An air hose comes down a robot arm and has to be held beside the gripper's stem. Please design what holds it.

The stem is a 42 mm tube welded under a round flange. Measure from the stem's axis and the flange's underside. Two of the flange's M6 screws are free to share, 22.3 mm to the hose side and 22.3 mm to either side of the middle. The hose ends in a bought clamp with a flat back, 28 mm wide and 30 mm high, and one M5 thread in its centre. That back must stand 50 mm from the stem's axis, with the thread 89 mm below the flange.

The hose can tug with about 100 N toward or away from the stem. It moves with every cycle, in a dusty hall that is wiped down wet. We build 400 a year.

One bend does this job, so I cut 4 mm stainless 304 by laser and fold it into an L. It needs no coating for the wet wiping, and no tool.

The short leg lies under the flange on the two M6 screws. A 50 mm arc clears the stem and its weld. The long leg's outer face stands at 50 mm and runs 109 mm down, with a 5.5 mm hole at 89 mm for the clamp.

At the top the bracket is 62 mm wide, to reach round both screws. Below 38 mm it narrows to 36 mm, still wider than the clamp. A slot 12 x 54 mm runs down the middle. Between the screws and the clamp, the weakest section is where the taper ends beside the slot, with 24 mm of metal left: 100 N × 51 mm over 64 mm³ gives 80 MPa, well under the yield of about 210.

CAD program (build123d, mm):

```python
"""Hose bracket. Hangs under two screws of the stem's flange."""

import math
from typing import NamedTuple
from build123d import *

def polar(r, angle):
    return r * math.cos(math.radians(angle)), r * math.sin(math.radians(angle))


def circle_of(pcd, count, start=0):
    return [polar(pcd / 2, start + 360 * k / count) for k in range(count)]


TOOL_PCD = 63
STEM_D = 42
STEM_PLATE = 6
BRACKET_T, BRACKET_X, STEM_HOLDER_Z, BRACKET_SLOT = 4, -48, -95, (12, 54, -46)
PITCH = {2.5: 0.45, 3: 0.5, 4: 0.7, 5: 0.8, 6: 1, 8: 1.25, 10: 1.5, 12: 1.75, 16: 2, 20: 2.5}
CLEAR = {3: 3.4, 4: 4.5, 5: 5.5, 6: 6.6, 8: 9, 10: 11, 12: 13.5, 16: 17.5}
DOWN = (Align.CENTER, Align.CENTER, Align.MAX)


class Holes(NamedTuple):
    """Like holes that go down from a plane. kind: drill, tap or ream. sink: a countersink's diameter. fine: a fine thread's pitch."""
    plane: Plane
    points: list
    d: float
    depth: float
    kind: str = "drill"
    blind: bool = False
    sink: float = 0
    fine: float = 0

    pitch = property(lambda h: h.fine or PITCH[h.d])


def places(holes, lift=0):
    """Where screws sit in these holes, lift above their plane."""
    return [holes.plane.location * Pos(x, y, lift) for x, y in holes.points]


def drill(patterns):
    """Cuts the holes from the part being built. A blind thread has three pitches of core hole under it."""
    for holes in patterns:
        with Locations(*places(holes)):
            Cylinder(holes.d / 2, holes.depth, align=DOWN, mode=Mode.SUBTRACT)
            if holes.kind == "tap" and holes.blind:
                Cylinder((holes.d - holes.pitch) / 2, holes.depth + 3 * holes.pitch, align=DOWN, mode=Mode.SUBTRACT)
            if holes.sink:
                Cone(holes.d / 2, holes.sink / 2, (holes.sink - holes.d) / 2, align=DOWN, mode=Mode.SUBTRACT)


def chamfered(outline):
    """An outline's points; a third number breaks that corner by so much."""
    points = []
    for before, corner, after in zip(outline[-1:] + outline[:-1], outline, outline[1:] + outline[:1]):
        here = Vector(*corner[:2])
        cut = [here + (Vector(*p[:2]) - here).normalized() * corner[2] for p in (before, after)] if corner[2:] else [here]
        points += [(p.X, p.Y) for p in cut]
    return points


def turn(outline, plane=Plane.XY, mode=Mode.ADD):
    """Revolves an outline of (radius, height) about the plane's z."""
    with BuildSketch(Plane(plane.origin, plane.x_dir, -plane.y_dir)) as half:
        Polygon(*chamfered(outline), align=None)
    revolve(half.sketch, Axis(plane.origin, plane.z_dir), mode=mode)


def ring(inner, outer, z0, z1, plane=Plane.XY, mode=Mode.ADD):
    turn([(inner / 2, z0), (outer / 2, z0), (outer / 2, z1), (inner / 2, z1)], plane, mode)


def slab(width, depth, radius, z0, z1, at=(0, 0), plane=Plane.XY, mode=Mode.ADD):
    """A rectangle with round corners, extruded between two heights."""
    with BuildSketch(plane.offset(z0)) as outline:
        with Locations(at):
            RectangleRounded(width, depth, radius)
    extrude(outline.sketch, z1 - z0, dir=plane.z_dir, mode=mode)


def prism(points, z0, z1, plane=Plane.XY, radius=0, mode=Mode.ADD):
    with BuildSketch(plane.offset(z0)) as outline:
        Polygon(*points, align=None)
        if radius:
            fillet(outline.vertices(), radius)
    extrude(outline.sketch, z1 - z0, dir=plane.z_dir, mode=mode)


def strip(points, t, radius):
    """The section of a bent sheet, from the corners of its middle line; a third number is that bend's inside radius."""
    corners_, sides = [Vector(*p[:2]) for p in points], []
    ways = [(b - a).normalized() for a, b in zip(corners_, corners_[1:])]
    for side in (t / 2, -t / 2):
        left = [Vector(-w.Y, w.X) * side for w in ways]
        here, edges = corners_[0] + left[0], []
        for k in range(1, len(points) - 1):
            angle, r = math.radians(ways[k - 1].get_angle(ways[k])), (points[k][2] if points[k][2:] else radius) + t / 2
            start, end = (corners_[k] + w * (s * r * math.tan(angle / 2)) + n for w, s, n in ((ways[k - 1], -1, left[k - 1]), (ways[k], 1, left[k])))
            edges += [Edge.make_line(here, start)] if (start - here).length > 0.001 else []
            edges.append(Edge.make_tangent_arc(start, ways[k - 1], end))
            here = end
        sides.append([*edges, Edge.make_line(here, corners_[-1] + left[-1])])
    ends = [Edge.make_line(sides[0][0] @ 0, sides[1][0] @ 0), Edge.make_line(sides[0][-1] @ 1, sides[1][-1] @ 1)]
    return Face(Wire(sides[0] + ends + sides[1]))


def fold(points, t, radius, z0, z1, plane=Plane.XY):
    extrude(plane.offset(z0) * strip(points, t, radius), z1 - z0, dir=plane.z_dir)


def pierce(points, d, z0, z1, plane=Plane.XY):
    drill([Holes(plane.offset(z1), points, d, z1 - z0)])


SIDE = Plane((0, 0, 0), (1, 0, 0), (0, -1, 0))  # points are (x, z); heights run along -y
ISO_SCREWS = circle_of(TOOL_PCD, 4, 45)

screws = [p for p in ISO_SCREWS if p[0] < 0]
with BuildPart() as part:
    fold([(-14, -BRACKET_T / 2), (BRACKET_X, -BRACKET_T / 2), (BRACKET_X, STEM_HOLDER_Z - 14)], BRACKET_T, BRACKET_T, -31, 31, SIDE)
    ring(0, STEM_D + 8, -BRACKET_T, 0, mode=Mode.SUBTRACT)
    pierce(screws, CLEAR[6], -BRACKET_T, 0)
    for side in (-1, 1):
        prism([(side * 31, -22), (side * 18, -38), (side * 18, -130), (side * 31, -130)], -60, -40, Plane.YZ, mode=Mode.SUBTRACT)
    pierce([(0, STEM_HOLDER_Z + STEM_PLATE)], CLEAR[5], -60, -40, Plane.YZ)
    slab(*BRACKET_SLOT[:2], 3, -60, -40, (0, BRACKET_SLOT[2]), Plane.YZ, Mode.SUBTRACT)

result = part.part
```
